Please design the base of a floor-mounted robot arm, 400 a year. Datum: floor z = 0, vertical turning axis, x forward.

- The reducer's case, 360 mm across, hangs 60 mm down from its flange at z = 198: sixteen M12 on a 410 circle.
- Below it an 80 mm cable tube, ending at z = 116, turns in an 80 × 100 × 10 seal. Grease stays above, cables pass below.
- A 286 × 136 connector plate closes the rear at x = -416, centred at z = 73.5: eight M5 at y = ±45 and ±134, 60 above and below centre.
- A stop dog, 19.5 thick, 90 between end centres, end radii 16 and 6, pivots at x = -324 on a 20 mm shoulder screw, underside z = 227. It swings 30° each way and takes a tangential 40 kN at radius 258.
- The stop pin sweeps radii 237 to 279 down to z = 220.
- Inside the box, two seats face the rear: one at x = -300 for the harness's bracket, with two M6 at y = ±40, z = 36, and one at x = -352 for an M6 earth screw at y = 0, z = 111.

Overturning peak: 12 kN m. M16 anchors, floor plate 650 wide. Coolant splashes.

The piece is a drum, a cable box and a stop post in one, which suits a casting. Ductile iron takes the stop's blows, and sand casting with one core forms the cable room at 400 a year.

The drum's wall is about 15 mm. Four feet, 35 mm thick, lie on the diagonals, so they reach 349 mm from the axis in a width of 546. Each has three 18 mm holes and two ribs up the drum. Six anchors share 12 kN m / 0.4 m = 30 kN.

An 18 mm floor at z = 134 closes the grease well and holds the seal. A drain leads out through the side. The reducer's bore is H9, as no gear is centred by it.

The box widens to the rear for the connector plate. On it stands the post, whose front stays outside the pin's sweep. Its pocket is 20 mm deep between two ears, and the dog's flank lies flat on one of them at either end of its swing.

The part in build123d (millimetres):

```python
"""Base."""

import functools
import math
from collections import namedtuple
from build123d import *

PITCH = {3: 0.5, 4: 0.7, 5: 0.8, 6: 1, 8: 1.25, 10: 1.5, 12: 1.75, 16: 2}
TAP_DRILL = {3: 2.5, 4: 3.3, 5: 4.2, 6: 5, 8: 6.8, 10: 8.5, 12: 10.2, 16: 14}
CLEARANCE = {3: 3.4, 4: 4.5, 5: 5.5, 6: 6.6, 8: 9, 10: 11, 12: 13}  # ISO 273; M12 takes the fine series, so that the heads don't sink into the iron
COUNTERBORE = {4: 8, 5: 10, 6: 11, 8: 15, 10: 18, 12: 20}
DRILL_POINT, JIG_POINT = 140, 118
DRAFT = 1.5
LEAD_IN = 0.8
RAMP, RAMP_ANGLE = 1.2, 30  # the lead-in of a bore that an O-ring slides into
MARK = 3  # width of the zero marks
TOOLING_DEPTH = 6
PILOT_PLAY, WIDE_PLAY = 0.04, 0.12  # on the diameter of a spigot; the wide one where no gear is centred by it
PLUG_THREAD = 8
PLUG_TAPPED = 14


def ring_of(circle, angles):
    """Points on a bolt circle: so many at even steps, or at the angles listed."""
    if isinstance(angles, int):
        angles = [(k + 0.5) * 360 / angles for k in range(angles)]
    return [(circle / 2 * math.cos(math.radians(a)), circle / 2 * math.sin(math.radians(a))) for a in angles]


def in_groups(count, step, middles=(90, 210, 330)):
    return tuple(middle + (k - (count - 1) / 2) * step for middle in middles for k in range(count))


def corners_of(width, height):
    return [(x * width / 2, y * height / 2) for x, y in ((1, 1), (-1, 1), (-1, -1), (1, -1))]


def facing(way, x=0, y=0, z=0):
    """The plane through a point that looks along an axis; its own y points up, unless it lies level."""
    normal, across = {"+x": ((1, 0, 0), (0, 1, 0)), "-x": ((-1, 0, 0), (0, -1, 0)), "+y": ((0, 1, 0), (-1, 0, 0)),
                      "-y": ((0, -1, 0), (1, 0, 0)), "+z": ((0, 0, 1), (1, 0, 0)), "-z": ((0, 0, -1), (1, 0, 0))}[way]
    return Plane((x, y, z), across, normal)


def moved(plane, x=0, y=0, z=0, turn=0):
    """A plane shifted along its own axes and turned about its normal."""
    return Plane(plane.location * Location((x, y, z), (0, 0, turn)))


class Reducer(namedtuple("Reducer", "ratio torque moment length head hub race body flange flange_at flange_t tapped case_screw case_circle case_count "
                                    "screw circle angles dowel dowel_angle bore gear kg")):
    """Two-stage cycloidal reducer of the RV kind. z = 0 is the face of its carrier, and the unit lies below it."""

    head_t = property(lambda r: round(0.22 * r.length))
    seat = property(lambda r: -r.flange_at - r.flange_t)  # the face of the case flange that bears on the housing
    case_holes = property(lambda r: ring_of(r.case_circle, r.case_count))
    holes = property(lambda r: ring_of(r.circle, r.angles))
    dowel_hole = property(lambda r: ring_of(r.circle, [r.dowel_angle]))


R1 = Reducer(34.5, 3136, 20580, 130, 352, 296, 338, 360, 432, 54, 16, False, 12, 410, 16, 12, 326, in_groups(3, 10, (50, 140, 230, 320)), 10, 0, 86, 106, 72)
R2 = Reducer(141, 4900, 11000, 135, 250, 216, 252, 272, 322, 84, 28, True, 12, 296, 16, 12, 204, in_groups(5, 17), 10, 30, 54, 36, 50)
R3 = Reducer(141, 1960, 3920, 110, 206, 176, 210, 226, 272, 54, 24, True, 12, 249, 12, 12, 168, in_groups(4, 20), 10, 30, 54, 32, 28)
Seal = namedtuple("Seal", "shaft outside width grams")
S1 = Seal(80, 100, 10, 55)
BASE_H, BASE_TOP_R, BASE_FOOT_R, BASE_WALL = 198, 227, 234, 15
SKIRT_R, SKIRT_T = 254, 11
FOOT_TIP, FOOT_W, FOOT_T = 349, 164, 35
FOOT_HOLES, FOOT_HOLE_D, FOOT_PIN = [(282, -30), (282, 30), (323, 0)], 18, (282, 0)
RIB_AT, RIB_T, RIB_TOP, RIB_TOE = 73, 17, 157, 264
BOX_BACK, BOX_FRONT, BOX_W, BOX_NECK, BOX_H = -416, -350, 304, 220, 147
BOX_MOUTH_W, BOX_MOUTH_H = 244, 98
PLATE_HOLES = [(x, y) for x in (-134, -45, 45, 134) for y in (-60, 60)]
POST_BACK, POST_STEP, POST_FRONT, POST_W, POST_FRONT_W, POST_LOW, POST_TOP = -368, -345, -281, 90, 150, 214, 247
DOG_X, DOG_LENGTH, DOG_HEEL, DOG_TIP, DOG_SWING = -324, 90, 16, 6, 30
DOG_PLATE, DOG_T = 20, 19.5  # the dog is faced, so that no plate is thick enough for its screw's head to clamp it
DOG_POCKET, DOG_ROOM, DOG_PLAY = DOG_PLATE, 40, 0.8  # the pocket's depth, and the room round the heel
DOG_PIVOT, PIVOT_LENGTH, PIVOT_THREAD, PIVOT_TIP = 20, 50, 16, 22  # shoulder screw ISO 7379
RIB_X, RIB_Z, EARTH_X, EARTH_Z = -300, 36, -352, 111  # seats for the harness's bracket and the earth screw, which face the mouth of the box
J1_Z = 268
J1_WELL, WELL_FLOOR = 134, 18  # level and thickness of the floor of the reducer's grease well
CASE_GRIP = {R2: 32, R3: 50}  # the wall that the J2 and J3 case screws pass
FOOT_HOLES_LONG, FOOT_HOLES_SHORT = ([(-x, 0), (x, 0)] for x in (40, 22))
J1 = facing("+z", z=J1_Z)
J1_DRAIN = facing("+y", 0, BASE_TOP_R + 3, J1_WELL + 3)
BASE_EARTH, BASE_BRACKET = facing("-x", EARTH_X, 0, EARTH_Z), facing("-x", RIB_X, 0, RIB_Z)
BOX_FACE = facing("-x", BOX_BACK, 0, BOX_H / 2)


def outline(points):
    """A face from its corners, (x, y) or (x, y, radius)."""
    spots, edges, bends = [Vector(*p[:2]) for p in points], [], []
    for k, (here, corner) in enumerate(zip(spots, points)):
        back, on = (spots[k - 1] - here).normalized(), (spots[(k + 1) % len(spots)] - here).normalized()
        half, radius = math.radians(back.get_angle(on)) / 2, corner[2] if len(corner) > 2 else 0
        leg = radius / math.tan(half) if radius else 0
        crown = here + (back + on).normalized() * (radius / math.sin(half) - radius) if radius else None
        bends.append((here + back * leg, crown, here + on * leg))
    for (start, crown, end), following in zip(bends, bends[1:] + bends[:1]):
        if crown is not None:
            edges.append(Edge.make_three_point_arc(start, crown, end))
        if (following[0] - end).length > 1e-6:
            edges.append(Edge.make_line(end, following[0]))
    face = Face(Wire(edges))
    return face if face.normal_at().Z > 0 else -face


def panel(width, height, radius=0, x=0, y=0):
    return outline([(x + u, y + v, radius) for u, v in corners_of(width, height)])


def oval(x0, r0, x1, r1):
    """Two circles on the x axis and the tangents between them."""
    s = (r0 - r1) / (x1 - x0)
    c = math.sqrt(1 - s * s)
    a, b, d, e = (x0 + r0 * s, r0 * c), (x0 + r0 * s, -r0 * c), (x1 + r1 * s, -r1 * c), (x1 + r1 * s, r1 * c)
    return Face(Wire([Edge.make_three_point_arc(a, (x0 - r0, 0), b), Edge.make_line(b, d), Edge.make_three_point_arc(d, (x1 + r1, 0), e), Edge.make_line(e, a)]))


def prism(plane, face, start, end, draft=0, edge=0, mode=Mode.ADD):
    """Extrudes a face along the plane's normal. It narrows toward its end by the draft, and may be rounded there."""
    way = plane.z_dir * math.copysign(1, end - start)
    section = plane.offset(start) * (face if end > start else -face)
    solid = Solid.extrude_taper(section, way * abs(end - start), draft) if draft else Solid.extrude(section, way * abs(end - start))
    if edge:
        solid = solid.fillet(edge, solid.faces().sort_by(Axis((0, 0, 0), way))[-1].edges())
    add(solid, mode=mode)


def round_solid(plane, profile):
    """The solid that a profile of (radius, z) corners makes about the plane's normal."""
    section = Plane(plane.origin, plane.x_dir, -plane.y_dir) * outline(profile)
    return Solid.revolve(section, 360, Axis(plane.origin, plane.z_dir))


def turned(plane, profile, at=((0, 0),), mode=Mode.ADD):
    add([round_solid(moved(plane, x, y), profile) for x, y in at], mode=mode)


def blend(piece, radius, where=lambda point: True):
    """Rounds the edges in which the last feature meets the piece."""
    fillet([edge for edge in piece.edges(Select.NEW) if where(edge @ 0.5)], radius)


Flat = namedtuple("Flat", "name plane face level way", defaults=(0, 1))  # a face that the casting has stock on
Seat = namedtuple("Seat", "name plane d mouth floor lead cored angle", defaults=(0, False, 45))  # a round bore or recess, and its lead-in
Groove = namedtuple("Groove", "name plane d mouth floor")  # in the wall of a bore
Recess = namedtuple("Recess", "name plane face mouth floor")
Holes = namedtuple("Holes", "name plane at kind size mouth floor")  # kind: drill, tap, plug (a passage with a fine thread), ream, counterbore, sink (by a jig drill)


def hole_sizes(holes):
    """Diameter and depth of the drill, which runs on past a thread or a reamed seat."""
    depth = abs(holes.mouth - holes.floor)
    if holes.kind == "tap":
        return TAP_DRILL[holes.size], depth + 2 * PITCH[holes.size]
    if holes.kind == "ream":
        return holes.size - 0.2, depth + 1.5
    return holes.size - (holes.kind == "plug"), depth


def machine(cuts):
    """Takes the bores, recesses and holes of a list out of the piece."""
    seats, drilled = [], []
    for cut in cuts:
        if isinstance(cut, Flat):
            continue
        way = math.copysign(1, cut.mouth - cut.floor)
        over = cut.mouth + way
        if isinstance(cut, Seat):
            r = cut.d / 2
            mouth = [(r, cut.mouth - way * cut.lead / math.tan(math.radians(cut.angle))), (r + cut.lead, cut.mouth), (r + cut.lead, over)] if cut.lead else [(r, over)]
            seats.append(round_solid(cut.plane, [(0, cut.floor), (r, cut.floor), *mouth, (0, over)]))
        elif isinstance(cut, Groove):
            drilled.append(round_solid(cut.plane, [(0, cut.floor), (cut.d / 2, cut.floor), (cut.d / 2, cut.mouth), (0, cut.mouth)]))
        elif isinstance(cut, Recess):
            seats.append(Solid.extrude(cut.plane.offset(cut.floor) * cut.face, cut.plane.z_dir * (over - cut.floor)))
        else:
            drill, depth = hole_sizes(cut)
            r, bottom = cut.size / 2, cut.mouth - way * depth
            point = [(0, bottom - way * drill / 2 / math.tan(math.radians((JIG_POINT if cut.kind in ("sink", "plug") else DRILL_POINT) / 2))), (drill / 2, bottom)]
            step = cut.mouth - way * PLUG_TAPPED if cut.kind == "plug" else cut.floor
            profile = {"drill": point, "sink": point, "counterbore": [(0, bottom), (r, bottom)]}.get(cut.kind, [*point, (drill / 2, step), (r, step)])
            drilled += [round_solid(moved(cut.plane, x, y), [*profile, (r, over), (0, over)]) for x, y in cut.at]
    for tools in (seats, drilled):
        if tools:
            add(tools, mode=Mode.SUBTRACT)


FEET = [moved(Plane.XY, turn=45 + 90 * k) for k in range(4)]


def foot_outline(half, tip):
    return outline([(190, -half), (tip - 46, -half, 25), (tip, -30, 45), (tip, 30, 45), (tip - 46, half, 25), (190, half)])


@functools.cache
def base_skin():
    with BuildPart() as base:
        turned(Plane.XY, [(0, 0), (BASE_FOOT_R, 0), (BASE_TOP_R, BASE_H), (0, BASE_H)])
        add([Solid.make_loft([(foot.offset(z) * panel(toe - 190, t, 5, (toe + 190) / 2, side)).outer_wire() for z, toe, t in ((FOOT_T - 8, RIB_TOE + 1, RIB_T), (RIB_TOP + 22, 211, RIB_T - 6))])
             for foot in FEET for side in (-RIB_AT, RIB_AT)])
        blend(base, 3, lambda p: p.Z > FOOT_T)
        for foot in FEET:
            prism(foot, foot_outline(FOOT_W / 2 + 2, FOOT_TIP), 0, FOOT_T, 2, edge=3)
        turned(Plane.XY, [(0, 0), (SKIRT_R, 0), (SKIRT_R - 0.4, SKIRT_T, 3), (BASE_FOOT_R - 0.6, SKIRT_T + 1, 8), (BASE_FOOT_R - 3, SKIRT_T + 16), (0, SKIRT_T + 16)])
        box = [(-180, BOX_NECK / 2), (BOX_FRONT + 42, BOX_NECK / 2, 12), (BOX_FRONT, BOX_W / 2, 12), (BOX_BACK - 10, BOX_W / 2)]
        prism(Plane.XY, outline(box + [(x, -y, *r) for x, y, *r in box[::-1]]), 0, BOX_H, DRAFT, edge=5)
        for side in (-1, 1):  # pads for the user's cable clamps
            prism(Plane.XY, panel(40, 26, 5, BOX_BACK + 27, side * 116), BOX_H - 2, BOX_H + 7, 5, edge=1.5)
            blend(base, 2)
        for back, top in ((POST_BACK, POST_LOW), (POST_STEP, POST_TOP)):  # the post of the J1 stop
            narrow = top > POST_LOW
            post = [(POST_FRONT - narrow, POST_FRONT_W / 2 - narrow, 6), (back + narrow, POST_W / 2 - narrow, 6)]
            prism(Plane.XY, outline(post + [(x, -y, r) for x, y, r in post[::-1]]), BOX_H - 2, top, DRAFT, edge=2)
        split(bisect_by=facing("+x", BOX_BACK))
    return base.part


@functools.cache
def base_room():
    """The cable room under the reducer's well, and the way to the connector plate."""
    with BuildPart() as room:
        well, inside = R1.body / 2 + BASE_WALL - 1, BASE_TOP_R - BASE_WALL
        turned(Plane.XY, [(0, -10), (inside + 7, -10), (inside + 1, BASE_H - 36, 7), (well, BASE_H - 36, 7), (well - 2, J1_WELL - WELL_FLOOR, 15), (0, J1_WELL - WELL_FLOOR)])
        prism(J1_DRAIN, panel(24, 50, 8, 0, 11), -46, 0, mode=Mode.SUBTRACT)  # carries the drain across the room
        way = [(-170, BOX_NECK / 2 - 16), (BOX_FRONT + 34, BOX_NECK / 2 - 16, 20), (BOX_FRONT - 4, BOX_MOUTH_W / 2, 12), (BOX_BACK - 10, BOX_MOUTH_W / 2)]
        low = (BOX_H - BOX_MOUTH_H) / 2
        with BuildPart() as tunnel:
            prism(Plane.XY, outline(way + [(x, -y, *r) for x, y, *r in way[::-1]]), low, low + BOX_MOUTH_H)
            fillet([e for e in tunnel.edges() if e.bounding_box().size.Z < 0.01 and abs(e.center().Y) > 1], 8)
        prism(Plane.XY, panel(22, 112, 4, RIB_X + 11), low - 1, RIB_Z + 9, mode=Mode.SUBTRACT)
        prism(Plane.XY, panel(22, 20, 3, EARTH_X + 11), low + BOX_MOUTH_H + 1, EARTH_Z - 8, mode=Mode.SUBTRACT)
    return room.part


def fitting(name, plane, d, wide):
    """Name, plane and diameter of the seat for a bought spigot."""
    return (f"{name} H9", plane, d + WIDE_PLAY - PILOT_PLAY) if wide else (f"{name} H7", plane, d)


def case_cuts(name, plane, r, mouth, floor, back=None, wide=False):
    """Recess, spigot bore and screw holes for a reducer's case, in a housing whose face is at the level mouth. A tapped case is screwed on from the back."""
    seats = [*[Seat(f"{name} flange recess", plane, r.flange + 2, mouth, r.seat, LEAD_IN * (not r.tapped), True)] * (mouth > r.seat),
             Seat(*fitting(f"{name} spigot bore", plane, r.body, wide), r.seat, floor, RAMP, True, RAMP_ANGLE)]
    if r.tapped:
        return seats + [Holes(f"{name} case screws", plane, r.case_holes, "drill", CLEARANCE[r.case_screw], r.seat, case_screw_z(r) - 2),
                        Holes(f"{name} case screw heads", plane, r.case_holes, "counterbore", COUNTERBORE[r.case_screw], back, case_screw_z(r)),
                        Holes("tooling recesses", plane, r.case_holes[::2], "sink", COUNTERBORE[r.case_screw], r.seat, r.seat - TOOLING_DEPTH)]
    return seats + [Holes(f"{name} case screws", plane, r.case_holes, "tap", r.case_screw, r.seat, r.seat - max(2 * r.case_screw, 15))]


def case_screw_z(r):
    """Where the heads of the case screws bear."""
    return r.seat - CASE_GRIP[r] if r.tapped else -r.flange_at


def mark(plane, radius, angle, mouth, floor):
    """A notch in the rim, which shows the zero of an axis."""
    return Recess("zero mark", moved(plane, turn=angle), oval(radius, MARK / 2, radius + 6, MARK / 2), mouth, floor)


def grease_port(name, plane, at, mouth, floor):
    """Each reducer has one port on its motor's side and one on its output's, so that fresh grease passes right through it."""
    return Holes(f"{name} M8x1", plane, at, "plug", PLUG_THREAD, mouth, floor)


def dog_pocket():
    """A fan between two ears. At each end of its swing the dog's flank lies flat on an ear, which reaches to opposite the stop pin."""
    flank, front = math.radians(DOG_SWING) - math.asin((DOG_HEEL - DOG_TIP) / DOG_LENGTH), POST_FRONT - DOG_X + 13
    half = DOG_HEEL / math.cos(flank) + front * math.tan(flank)
    return outline([(-DOG_HEEL / math.sin(flank), 0, 6), (front, -half, 6), (front, half, 6)])


DOG, PIVOT_SEAT = facing("+z", DOG_X, 0, POST_TOP - DOG_POCKET), DOG_T + DOG_PLAY - PIVOT_LENGTH
BASE_CUTS = [
    Flat("mounting face", Plane.XY, None, 0, -1),
    grease_port("J1 drain", J1_DRAIN, [(0, 0)], 0, R1.body / 2 - BASE_TOP_R - 5),
    Holes("bracket screws", BASE_BRACKET, FOOT_HOLES_LONG, "tap", 6, 0, -12),
    Holes("earth screw", BASE_EARTH, [(0, 0)], "tap", 6, 0, -12),
    Flat("ring face", Plane.XY, None, BASE_H),
    mark(Plane.XY, BASE_TOP_R, -90, BASE_H, BASE_H - 8),
    *case_cuts("J1", J1, R1, R1.seat, J1_WELL - J1_Z, wide=True),
    Seat("tube seal bore H8", Plane.XY, S1.outside, J1_WELL, J1_WELL - S1.width - 0.5, LEAD_IN),
    Seat("tube passage", Plane.XY, S1.shaft + 6, J1_WELL - S1.width - 0.5, J1_WELL - WELL_FLOOR - 1, 0, True),
    *[cut for foot in FEET for cut in [Holes("floor bolts", foot, FOOT_HOLES, "drill", FOOT_HOLE_D, FOOT_T, -1)]],
    *[Holes("floor pins", foot, [FOOT_PIN], "ream", 10, FOOT_T, -2) for foot in FEET[::2]],
    Flat("stop post", Plane.XY, None, POST_TOP),
    Recess("stop dog pocket", DOG, dog_pocket(), DOG_POCKET, 0),
    Seat("heel room", DOG, DOG_ROOM, DOG_POCKET, 0),
    Seat("pivot seat H7", DOG, DOG_PIVOT, 0, PIVOT_SEAT, 0.5),
    Holes("pivot thread", DOG, [(0, 0)], "tap", PIVOT_THREAD, PIVOT_SEAT, PIVOT_SEAT - PIVOT_TIP - 3),
    Flat("connector face", BOX_FACE, None),
    Holes("connector plate screws", BOX_FACE, PLATE_HOLES, "tap", 5, 0, -12)]

with BuildPart() as base:
    add(base_skin())
    add(base_room(), mode=Mode.SUBTRACT)
    machine(BASE_CUTS)

result = base.part
```
